- What it does: stands out sideways from a frame rail and holds the foot of a diagonal brace, in line with the outer face of a corner post.
- The rail is 40 high, of slotted aluminium profile, with edges rounded by 3 and a slot 8.2 wide along the middle of each face. Its outer face is 480 from the robot's middle; the brace's flat foot, 3 thick, bears at 580.
- One M8 screw through the brace goes right through this part and the 40 rail, into a cross member behind. It is tightened to about 15 kN.
- Load: if someone pulls a post at its top with 300 N, the brace loads the outer end with 700 N, square to the screw.
- Rain, hose water and gloved hands around it.
- The maker needs 20 a year.

The part is a 100 mm strut, clamped end to end by its screw. What matters is a wide foot that doesn't rock on the rail. At the rail the brace's load makes 700 × 101.5 = 71 Nm. The brace pulls at a slant, so the foot would tip over a corner. A slotted foot 40 square bears only on the rail's two flats, each 12.9 high, above and below the rail's own slot. Under 15 kN of preload it starts to gape there at about 15,000 × 5.1 = 77 Nm, so it stays seated, with only 8% to spare. A round spacer 20 across would rock.

A length of the 40 × 40 slotted profile gives that foot, matches the rail's height, and is stock anyway. It has a core hole of 6.8 along its middle; this is drilled out to 9, so the M8 screw passes and clamps instead of threading in.

The saw cuts must be square, since they set the angle of the foot. The short pieces are then tumbled, which takes the burrs off all edges at once where gloves may catch.

CAD program (build123d, mm):

```python
"""Outrigger. It lies along z, centred on the origin; on the robot z runs sideways, and the origin is 530 from the robot's middle."""

from functools import cache
from math import acos, sin, tan
from build123d import *

clear = {3: 3.4, 4: 4.5, 5: 5.5, 6: 6.6, 8: 9, 10: 11, 12: 13}
profile, slot_w, slot_lip, slot_room, slot_depth, slot_floor, core_d = 40, 8.2, 4.3, 20, 11, 14, 6.8
head_hole_d = 13.5
core_thread = 22
frame_x = 580
side_rail_x = 460
UP = (0, 0, 1)
BASE = (Align.CENTER, Align.CENTER, Align.MIN)
CUT = Mode.SUBTRACT


def facing(point, way):
    """A place whose z points along way."""
    return Plane(origin=point, z_dir=way).location


def corner_points(points, k, reach):
    before, here, after = (Vector(*points[i % len(points)]) for i in (k - 1, k, k + 1))
    return here + (before - here).normalized() * reach, here + (after - here).normalized() * reach


def rounded_corner(points, k, r):
    """Start, middle and end of the arc of radius r in corner k."""
    here = Vector(*points[k])
    a, b = (p - here for p in corner_points(points, k, 1))
    half = acos(a.dot(b)) / 2
    return here + a * (r / tan(half)), here + (a + b).normalized() * (r / sin(half) - r), here + b * (r / tan(half))


def outline(plane, *corners):
    """A closed sketch through corners (x, y), or (x, y, radius) where they are round."""
    points = [c[:2] for c in corners]
    arcs = [rounded_corner(points, k, c[2]) if len(c) > 2 else (Vector(*c),) for k, c in enumerate(corners)]
    with BuildSketch(plane) as sketch:
        with BuildLine():
            for arc, following in zip(arcs, arcs[1:] + arcs[:1]):
                if len(arc) > 1:
                    ThreePointArc(*arc)
                if (arc[-1] - following[0]).length > 1e-6:
                    Line(arc[-1], following[0])
        make_face()
    return sketch.sketch


def boss(d, points, way, length, mode=Mode.ADD):
    with Locations(*[facing(p, way) for p in points]):
        Cylinder(d / 2, length, align=BASE, mode=mode)


def drill(d, points, way, depth):
    boss(d, points, way, depth, CUT)


half_profile = profile / 2
slot_corners = [(half_profile - depth, k * w / 2) for k, run in ((-1, 1), (1, -1))
                for depth, w in [(0, slot_w), (slot_lip, slot_w), (slot_lip, slot_room), (slot_depth - 3, slot_room), (slot_depth, slot_floor)][::run]]
corner_void_d, corner_void_at = 5, 15


@cache
def profile_section():
    with BuildSketch() as section:
        RectangleRounded(profile, profile, 3)
        with PolarLocations(0, 4):
            add(outline(Plane.XY, *slot_corners), mode=CUT)
        with GridLocations(2 * corner_void_at, 2 * corner_void_at, 2, 2):
            Circle(corner_void_d / 2, mode=CUT)
        Circle(core_d / 2, mode=CUT)
    return section.sketch


def profile_bar(length, tapped=(), screws=(), bolts=()):
    """tapped: the ends (-1, 1) whose core takes an M8 screw. screws: (z, way) of M8 screws whose head sinks into a slot. bolts: z of M10 bolts along x."""
    with BuildPart() as bar:
        extrude(profile_section(), length / 2, both=True)
        for end in tapped:
            drill(8, [(0, 0, end * length / 2)], (0, 0, -end), core_thread)
        for z, way in screws:
            entry = Vector(0, 0, z) - Vector(way) * half_profile
            drill(clear[8], [entry], way, profile)
            drill(head_hole_d, [entry], way, slot_lip + 1)
        for z in bolts:
            drill(clear[10], [(-half_profile, 0, z)], (1, 0, 0), profile)
    return bar.part


outrigger_l = frame_x - side_rail_x - half_profile


@cache
def make_outrigger():
    with BuildPart() as piece:
        add(profile_bar(outrigger_l))
        drill(clear[8], [(0, 0, -outrigger_l / 2)], UP, outrigger_l)
    return piece.part


result = make_outrigger()
```
